- Holds an angle encoder so that its pinion meshes with a gear on a motor's shaft.
- Datum: the shaft's axis, 95.25 mm above the base, and the motor's rear face.
- Gear: 31 mm over the teeth, which lie 57 to 61 mm behind the motor.
- Encoder: axis 22.5 mm below the shaft's. It seats 71.9 mm behind the motor, with a 22 mm pilot 2 long and three M3 threads on a 22 mm radius. Its pinion, 16 mm across, reaches forward to 56.5.
- Base: two 6 mm dowels 53 mm apart and two M6 threads 34 apart, in one row 48 mm behind the motor. The gear is on its shaft first, so the bracket slides over it from behind; the dowels, tapped M4 so that they can be drawn, then go in from above.
- A guard will close the gears toward the motor, and one cable needs a clip on the side.
- Module 0.5 gears allow little error in their centres. 15 a year.

With such small teeth, the distance from base to encoder axis must be right without adjustment. A bracket of two screwed pieces would add a joint to that distance, so plate and foot are milled in one from 6061. The underside and the pilot bore are cut in one set-up.

The plate is 15.9 mm thick and fills the space from the gears to the encoder's seat. The gears can then run inside it: the large one in a pocket 34 mm across and 7 deep, with 1.5 mm round its teeth, and the pinion in the pilot bore itself. The two openings overlap, and there the teeth meet. A flat guard is then enough to close them; three through holes take its screws.

The encoder's screws enter from the gear side in counterbores. The foot points toward the motor, 8 mm thick and 16 long, with reamed holes of 6.02 mm for the dowels. One M4 thread in the side takes the cable clip.

CAD program (FreeCAD, mm):

```python
"""Encoder bracket. x = y = 0 is the shaft's axis, with y up.
z = 0 is the face toward the motor, 56 mm behind the motor's rear face; the gears run in its pocket.
BRACKET_V gives that face's place from a point 123 mm ahead of the motor's rear face."""

import math

import FreeCAD as App
import Part
from FreeCAD import Vector

IN = 25.4
LEAD = 0.3  # lead-in chamfer of bores and shaft ends
PITCH = {3: 0.5, 4: 0.7, 5: 0.8, 6: 1.0, 8: 1.25, 10: 1.5}
CLEAR = {3: 3.4, 4: 4.5, 5: 5.5, 6: 6.6, 8: 9.0}
AXIS_H = 3.75 * IN  # shaft's axis above the base
DOWEL_D = 6
HOLD_DOWN_X = 17
SLIP = 0.02
MODULE = 0.5
WHEEL_TEETH = 60
PINION_TEETH = 30
ENCODER_DROP = MODULE * (WHEEL_TEETH + PINION_TEETH) / 2
BRACKET_V, BRACKET_W, BRACKET_T, BRACKET_TOP = 179, 2.5 * IN, 5 / 8 * IN, 19
BRACKET_CLIP_H = 40
BRACKET_FOOT_L, BRACKET_FOOT_T, BRACKET_DOWEL_X = 16, 8, 26.5  # doweled to the base like the motor, which sets the gears' centres
GEAR_POCKET_D, GEAR_POCKET_L = 34, 7
GUARD_H = 76
GUARD_SCREW_INSET = 6
NOSE_D = 22
MOUNT_R = 22
MOUNT_ANGLES = (30, 150, 270)


def polar(r, angles):
    return [(r * math.cos(math.radians(a)), r * math.sin(math.radians(a))) for a in angles]


def both(x, *rest):
    return [(-x, *rest), (x, *rest)]


def drilled(thread, engaged):
    """Depth of a blind tapped hole for a screw that goes in so far."""
    return round(engaged + 3.5 * PITCH[thread], 1)


def bore(origin, direction, d, depth, lead=0, counterbore=None):
    """A hole that goes from its origin along a direction, with a lead-in or under a counterbore (diameter, depth)."""
    if counterbore:
        start = counterbore[1]
        mouth = Part.makeCylinder(counterbore[0] / 2, start, origin, direction)
    elif lead:
        start = lead
        mouth = Part.makeCone(d / 2 + lead, d / 2, lead, origin, direction)
    else:
        return Part.makeCylinder(d / 2, depth, origin, direction)
    return mouth.fuse(Part.makeCylinder(d / 2, depth - start, origin + direction * start, direction))


BRACKET_SCREWS, BRACKET_DOWELS = (both(x, BRACKET_V - BRACKET_FOOT_L / 2) for x in (HOLD_DOWN_X, BRACKET_DOWEL_X))


def upright(width, top, z, thickness):
    """A plate that stands on the base, about the shaft's axis."""
    return Part.makeBox(width, top + AXIS_H, thickness, Vector(-width / 2, -AXIS_H, z))


MOUNT_HOLES = polar(MOUNT_R, MOUNT_ANGLES)
BRACKET_MOUNTS, MOUNT_CBORE = [(x, y - ENCODER_DROP) for x, y in MOUNT_HOLES], (6.5, 5.5)
GUARD_X = BRACKET_W / 2 - GUARD_SCREW_INSET
GUARD_SCREWS = [(-GUARD_X, BRACKET_TOP - GUARD_SCREW_INSET), *both(GUARD_X, BRACKET_TOP - GUARD_H + GUARD_SCREW_INSET)]
CLIP_HOLE_DEPTH = drilled(4, 6)

X, Y, Z = Vector(1, 0, 0), Vector(0, 1, 0), Vector(0, 0, 1)

bracket = upright(BRACKET_W, BRACKET_TOP, 0, BRACKET_T)
bracket = bracket.fuse(upright(BRACKET_W, BRACKET_FOOT_T - AXIS_H, -BRACKET_FOOT_L, BRACKET_FOOT_L)).removeSplitter()

bores = [
    bore(Vector(0, -ENCODER_DROP, BRACKET_T), -Z, NOSE_D, BRACKET_T, LEAD),
    bore(Vector(0, 0, 0), Z, GEAR_POCKET_D, GEAR_POCKET_L),
]
for x, y in BRACKET_MOUNTS:
    bores.append(bore(Vector(x, y, 0), Z, CLEAR[3], BRACKET_T, counterbore=MOUNT_CBORE))
for x, y in GUARD_SCREWS:
    bores.append(bore(Vector(x, y, -1), Z, CLEAR[3], BRACKET_T + 2))
for d, holes in ((CLEAR[6], BRACKET_SCREWS), (DOWEL_D + SLIP, BRACKET_DOWELS)):
    for x, v in holes:
        bores.append(bore(Vector(x, -AXIS_H, v - BRACKET_V), Y, d, BRACKET_FOOT_T, LEAD))
bores.append(bore(Vector(-BRACKET_W / 2, BRACKET_CLIP_H - AXIS_H, BRACKET_T / 2), X, 4, CLIP_HOLE_DEPTH))

for tool in bores:
    bracket = bracket.cut(tool)

result = bracket.removeSplitter()
Part.show(result)
```
